Please close the open ends of the stepper's pedal arms. They are rectangular steel tubes, 50 × 25 mm outside with 2 mm walls and 2.5 mm outer corner radius, sawn square and powder coated. The ends lie near the user's feet, so no raw edge may stay exposed. At the front of the left arm a cover hangs 4.3 mm ahead of the tube's end. Inside that end, 8 mm of depth is free before a screw passes. The closure carries no load. It has to go in by hand or with a light tap and stay put despite the spread of tube and coating. There are four ends on each machine, so 200,000 a year.

Nothing loads this part, so it can be a single polypropylene moulding that holds itself. The head covers the whole 50 × 25 mm end and is 4 mm thick, just inside the 4.3 mm available. Its outer edge is rounded to 1.8 mm.

The plug is 8 mm long and 0.2 mm clear of the tube's inside all round. Sixteen small crush ribs stand 0.5 mm proud of it, which gives 0.3 mm of grip. They deform to suit each tube, where a plain plug would be either loose or too tight. The ribs taper over their inner half, so the cap starts easily.

The plug is hollow with 1.5 mm walls, and the hollow runs 2 mm into the head. This leaves the middle of the face 2 mm thick, so it does not sink. The rim round the hollow stays solid, about 3.8 mm wide and 4 mm high, and may sink slightly. That would mark its surface, but the cap would still cover the end and grip. With 1° of draft the part leaves a plain two-part mould.

The part in CadQuery (millimetres):

```python
"""Arm cap."""

import cadquery as cq

TUBE_W, TUBE_H, TUBE_WALL, TUBE_R = 50, 25, 2, 2.5
CAP_H, CAP_PLUG, CAP_WALL, CAP_PLAY, CAP_GRIP = 4, 8, 1.5, 0.2, 0.3
DRAFT = 1
w = TUBE_W
h = TUBE_H

plug_w, plug_h = (size - 2 * (TUBE_WALL + CAP_PLAY) for size in (w, h))
root = 0.4
rib_d = 2 * (root + CAP_PLAY + CAP_GRIP)
rib = (
    cq.Workplane("XY")
    .polygon(4, rib_d)
    .extrude(-CAP_PLUG / 2)
    .union(
        cq.Workplane("XY", origin=(0, 0, -CAP_PLUG / 2))
        .polygon(4, rib_d)
        .extrude(-CAP_PLUG / 2, taper=5)
    )
)


def rounded_rect(width, height, radius):
    return cq.Sketch().rect(width, height).vertices().fillet(radius)


plug = (
    cq.Workplane("XY")
    .placeSketch(rounded_rect(plug_w, plug_h, 1))
    .extrude(-CAP_PLUG, taper=DRAFT)
)
pocket = (
    cq.Workplane("XY", origin=(0, 0, -CAP_PLUG))
    .placeSketch(rounded_rect(plug_w - 2 * CAP_WALL, plug_h - 2 * CAP_WALL, 1))
    .extrude(CAP_PLUG + CAP_H / 2, taper=DRAFT)
    .faces(">Z")
    .edges()
    .fillet(0.6)
)
p = (
    cq.Workplane("XY")
    .placeSketch(rounded_rect(w, h, TUBE_R))
    .extrude(CAP_H, taper=DRAFT)
    .faces(">Z")
    .edges()
    .fillet(1.8)
    .union(plug)
    .cut(pocket)
)
for grid in ((plug_w - 2 * root, h / 5, 2, 4), (w / 5, plug_h - 2 * root, 4, 2)):
    p = p.union(
        cq.Workplane("XY").rarray(*grid).eachpoint(lambda loc: rib.val().moved(loc))
    )

result = p
```
